At each end of its stroke a gripper's carriage needs a soft stop, the same part above and below. The screw drive can press on it with 4 kN and arrives at up to 83 mm/s.

The upper one sits under a flat face, 66 mm inside and 82 mm outside diameter. A 57 mm nut flange passes through its middle at the top of the stroke, with a grease nipple that reaches 32 mm from the axis. The lower one lies on a flat plate. The carriage's own faces cover the whole ring.

Between hard faces the carriage has 61.3 mm; it must keep at least 45 mm of travel. Oil drips on both stops. The two positions together take 240 pieces a year.

I use a flat ring of NBR, because it stands oil, and laser-cut it from 6 mm sheet. No mould is needed for a plain ring, and its flat faces can be glued to their seats.

It fills the face it is given: 66 mm inside, 82 mm outside. The bore clears the grease nipple by 1 mm. On π/4 × (82² − 66²) = 1,860 mm², 4 kN gives 2.2 MPa.

Two rings of 6 mm leave 61.3 − 12 = 49.3 mm of travel, 4.3 mm more than asked. Thicker rings would be softer, but above 8 mm the two would use up that reserve.

The part in CadQuery (millimetres):

```python
"""Buffer."""

import cadquery as cq

BUFFER_T = 6  # a rubber ring round the screw's axis at each end of the stroke
HUB_FOOT_D = 82
HUB_MOUTH = (66, 5)  # takes the grease nipple at the top of the stroke

bore = HUB_MOUTH[0]
d = HUB_FOOT_D
t = BUFFER_T

result = cq.Workplane("XY").circle(d / 2).circle(bore / 2).extrude(t)
```
